Design a bumper for the end of a quadcopter arm. It takes the knocks of landing and puts a damping layer under the motor. It must stay on without screws of its own and go on by hand, along the arm.

Origin on the motor axis at the arm's underside, x outward, mm. The arm's pad is 10 thick with 0.3 chamfers. Its sides are arcs of radius 18.5 about (1, ±4.3), each bulging to the far side, so the pad is widest, 28.4, at x 1. Its tip has radius 8 about (10.6, 0). A beam 10 wide leaves inward.

The motor's M3 x 8 screws come up through 3 mm of arm, at 45° to it and 8 to 9.5 from the axis. They need at least 3 mm in the motor. The shaft hole is 8. The ground is 7 below the arm.

Each product takes four, so 800 a year. Rubbery filament can't be printed here.

Knocks and damping call for a soft, tough material: TPU of 95 Shore A. It can't be printed in this shop, and 800 a year suits a simple mould. The outside has 0.5° of draft. The inside has none: the soft wall gives as it is pulled off the core.

A 2.2 mm wall wraps the pad and is 0.1 mm tight all round. It ends at x -3.5, behind the pad's widest point, so it has to spread to come off. A sloping lip reaches 1.4 mm under the pad and stops the guard from lifting. The slope also lets the lip strip off the mould's core without a slide. The lip hangs 1.6 mm down, well clear of the ground.

On top, a 1.6 mm skin covers the outer half of the pad, and two lobes reach back under the motor's inner screws, so all four screws clamp the same thickness. That leaves 8 - 3 - 1.6 = 3.4 mm of thread in the motor. The skin repeats the shaft hole and screw slots, and has a small window at the tip.

The part in build123d (millimetres):

```python
"""Arm guard. Pushed on along the arm: its sloping lip runs under the pad, and the ends of its wall close behind the pad's widest point."""

import math
from build123d import *

DRAFT = 0.5
M3_CLEAR = 3.2
EDGE_BREAK = 0.3
ARM_T = 10
PAD_SIDE_R, PAD_SIDE_X, PAD_SIDE_Y, PAD_TIP_R = 18.5, 1, -4.3, 8
PAD_FLANK = 33
MOTOR_PCD, SHAFT_HOLE = (16, 19), 8  # M3 motor face of 2207 to 2506 outrunners
GUARD_WALL, GUARD_SKIN, GUARD_LIP = 2.2, 1.6, 1.6
GUARD_GRIP, GUARD_UNDERCUT = 0.1, 1.4  # the wall is stretched onto the pad, and its lip reaches under it
GUARD_END_X, GUARD_SKIN_X, GUARD_EDGE = -3.5, 0.7, 0.8
LOBE_W, LOBE_REACH, LOBE_ROOT_R = 9.4, 9, 1.4
TIP_WINDOW_D, TIP_WINDOW_X = 8.4, 16.6


def polar(radius, angle):
    return Vector(radius, 0).rotate(Axis.Z, angle)


def pad_sketch(grow=0):
    """The egg-shaped motor pad with its two flanks, grown all round."""
    side, side_r, reach = Vector(PAD_SIDE_X, PAD_SIDE_Y), PAD_SIDE_R + grow, PAD_SIDE_R - PAD_TIP_R
    blend = math.degrees(math.asin(-PAD_SIDE_Y / reach))
    tip = side + polar(reach, blend)
    shoulder = side + polar(side_r, 90 + PAD_FLANK)
    root = shoulder - polar(shoulder.Y / math.sin(math.radians(PAD_FLANK)), PAD_FLANK)
    with BuildSketch(mode=Mode.PRIVATE) as pad:
        with BuildLine():
            CenterArc(side, side_r, blend, 90 + PAD_FLANK - blend)
            Line(shoulder, root)
            mirror(about=Plane.XZ)
            CenterArc(tip, PAD_TIP_R + grow, -blend, 2 * blend)
        make_face()
    return pad.sketch


def motor_face_sketch():
    """The shaft hole and four slots for the motor's screws."""
    small, large = MOTOR_PCD
    with BuildSketch(mode=Mode.PRIVATE) as face:
        Circle(SHAFT_HOLE / 2)
        with PolarLocations((small + large) / 4, 4, start_angle=45):
            SlotCenterToCenter((large - small) / 2, M3_CLEAR)
    return face.sketch


with BuildPart() as guard:
    with BuildSketch(Plane.XY.offset(-GUARD_LIP)):
        add(pad_sketch(GUARD_WALL))
    extrude(amount=GUARD_LIP + ARM_T + GUARD_SKIN, taper=DRAFT)
    fillet(guard.edges().filter_by(Plane.XY), GUARD_EDGE)
    split(bisect_by=Plane.YZ.offset(GUARD_END_X))

    # room for the pad; the lip below it lies on the pad's chamfer, and the skin is cut back to the rotor axis
    with BuildPart(mode=Mode.SUBTRACT) as room:
        floor = EDGE_BREAK - GUARD_GRIP - GUARD_UNDERCUT
        with BuildSketch(Plane.XY.offset(floor)):
            add(pad_sketch(-GUARD_GRIP))
        extrude(amount=ARM_T - floor)
        chamfer(room.edges().group_by(Axis.Z)[0], GUARD_UNDERCUT)
        extrude(room.faces().sort_by(Axis.Z)[0], amount=GUARD_LIP)
    with BuildSketch(Plane.XY.offset(ARM_T)):
        add(pad_sketch(-GUARD_GRIP))
        split(bisect_by=Plane.YZ.offset(GUARD_SKIN_X), keep=Keep.BOTTOM)
    extrude(amount=GUARD_SKIN, mode=Mode.SUBTRACT)

    # two lobes under the motor's inner screws
    with BuildSketch(Plane.XY.offset(ARM_T)):
        with PolarLocations(LOBE_REACH / 2, 2, start_angle=135, angular_range=180):
            SlotCenterToCenter(LOBE_REACH, LOBE_W)
    extrude(amount=GUARD_SKIN)
    crooks = guard.edges().filter_by(Axis.Z).sort_by_distance((0, 0, ARM_T))[:3]
    fillet(crooks, LOBE_ROOT_R)

    with BuildSketch(Plane.XY.offset(ARM_T)):
        with Locations((TIP_WINDOW_X, 0)):
            Circle(TIP_WINDOW_D / 2)
        add(pad_sketch(-GUARD_GRIP), mode=Mode.INTERSECT)
        add(motor_face_sketch())
    extrude(amount=GUARD_SKIN, mode=Mode.SUBTRACT)

result = guard.part
```
